What the customer's dial bolts to is this ring, the visible output of an indexer. Set heights from the rotor flange it rests on.

The rotor centres it on a 170 mm register that rises 25.5 mm. Eight M10 x 30 screws come up through the 15 mm flange on a 202 mm circle, and a 10 mm dowel stands 18 mm proud at radius 101. The dial needs a 190 mm spigot and eight M10 threads on 240 mm.

Two lip seals run here. One sits in the casing at 4 to 20 and rubs on a 260 mm track. The other, 150 x 175 x 14, turns with this part round a fixed plate whose top is at 60. The casing's rim, 330 mm across, ends at 20.

Loads are 1,000 N m, 14.7 kN sideways and 10.8 kN down. Oil below must not reach the dial, and grease must be pumped in from outside to the bearing under the inner seal. Plan for 300 a year.

I turn this ring from quenched and tempered C45, tap it from both sides, grind the seal track and faces, and chrome it against wear and rust.

A 300 mm disc, 14 mm thick, covers the outer seal and clears the casing's rim by 1 mm. Its face is 35 mm above the flange, so the dial's M10 threads can be 20 mm deep and still blind; no oil climbs through them. The threads from below are blind too, and turned by half a pitch from the upper ones.

The skirt is 260 mm in diameter, with a lead-in of 2 mm over 4 mm so that the seal's lip is not folded when the table is lowered. The 190 mm collar rises to 58 mm, 2 mm below the fixed plate, and holds the inner seal in a 175 mm seat.

Friction carries the torque: eight screws at an assumed 40 kN and 0.1 hold 32 kN, against 9.9 kN. An M8 grease port in the rim leads inwards between the threads, to just above the rotor.

The part in build123d (millimetres):

```python
"""Table."""

from math import radians, tan
from build123d import *

EDGE, BREAK = 1.5, 1
LIP_LEAD = 2
LIP_LEAD_L = 4
G14, G12 = 13.16, 20.96  # ISO 228 G1/4 and G1/2
PITCH = {6: 1, 8: 1.25, 10: 1.5, 12: 1.75, 65: 2, 120: 2, G14: 1.337, G12: 1.814}
SCREW_D = 10
SCREWS = 8
M8, M8_DEPTH, M10_DEPTH, UNDER_TAP, UNDER_REAM = 8, 12, 20, 5, 1  # depths
BETWEEN = 180 / SCREWS
CENTRE_SEAL = (150, 175, 14)
TABLE_SEAL = (260, 290, 16)
TABLE_D, TABLE_TOP, TABLE_T, TABLE_CIRCLE, HUB_D, HUB_TOP = 300, 265, 14, 240, 190, 288
NIPPLE_ANGLE = 56
NIPPLE_Z = TABLE_TOP - TABLE_T / 2
REGISTER_D = 170
TABLE_Z = 230
FLANGE_CIRCLE = 202
DOWEL_D = 10
NIPPLE_SEAT = Rot(0, 0, NIPPLE_ANGLE) * Location((TABLE_D / 2, 0, NIPPLE_Z - TABLE_Z), (0, 90, 0))


def turned(*section):
    """Revolves a half section of (diameter, z) corners about z."""
    with BuildSketch(Plane.XZ, mode=Mode.PRIVATE) as half:
        Polygon(*[(d / 2, z) for d, z in section], align=None)
    revolve(half.sketch, Axis.Z)


def tap_drill(d):
    return round(d - PITCH[d] + 0.01, 1)


def blind_hole(d, depth, tapped=True):
    """The room of a tapped or reamed hole under z = 0, with its drilled end."""
    core, end = (tap_drill(d), depth + UNDER_TAP) if tapped else (d - 0.2, depth + UNDER_REAM)
    with BuildPart(mode=Mode.PRIVATE) as hole:
        turned((0, 0), (d, 0), (d, -depth), (core, -depth), (core, -end), (0, -end - core / 2 * tan(radians(20))))
    return hole.part


m10, dowel = blind_hole(SCREW_D, M10_DEPTH), blind_hole(DOWEL_D, M10_DEPTH, tapped=False)
nipple = blind_hole(M8, M8_DEPTH)
face, top, skirt, seal = TABLE_TOP - TABLE_Z, HUB_TOP - TABLE_Z, TABLE_SEAL[0], CENTRE_SEAL[1]
with BuildPart() as table:
    turned((REGISTER_D + 2 * EDGE, 0), (skirt - 2 * LIP_LEAD, 0), (skirt, LIP_LEAD_L), (skirt, face - TABLE_T), (TABLE_D, face - TABLE_T),
           (TABLE_D, face - EDGE), (TABLE_D - 2 * EDGE, face), (HUB_D, face), (HUB_D, top - EDGE), (HUB_D - 2 * EDGE, top),
           (seal + BREAK, top), (seal, top - BREAK), (seal, top - CENTRE_SEAL[2]), (REGISTER_D, top - CENTRE_SEAL[2]), (REGISTER_D, EDGE))
    with Locations((0, 0, face)), PolarLocations(TABLE_CIRCLE / 2, SCREWS):  # for the dial, and for two DIN 580 lifting eyes
        add(m10, mode=Mode.SUBTRACT)
    with Locations(Rot(180, 0, 0)):  # screwed and dowelled to the turret
        with PolarLocations(FLANGE_CIRCLE / 2, SCREWS, BETWEEN):
            add(m10, mode=Mode.SUBTRACT)
        with Locations((FLANGE_CIRCLE / 2, 0)):
            add(dowel, mode=Mode.SUBTRACT)
    with Locations(NIPPLE_SEAT):
        add(nipple, mode=Mode.SUBTRACT)
        Hole(tap_drill(M8) / 2, TABLE_D / 2)

result = table.part
```
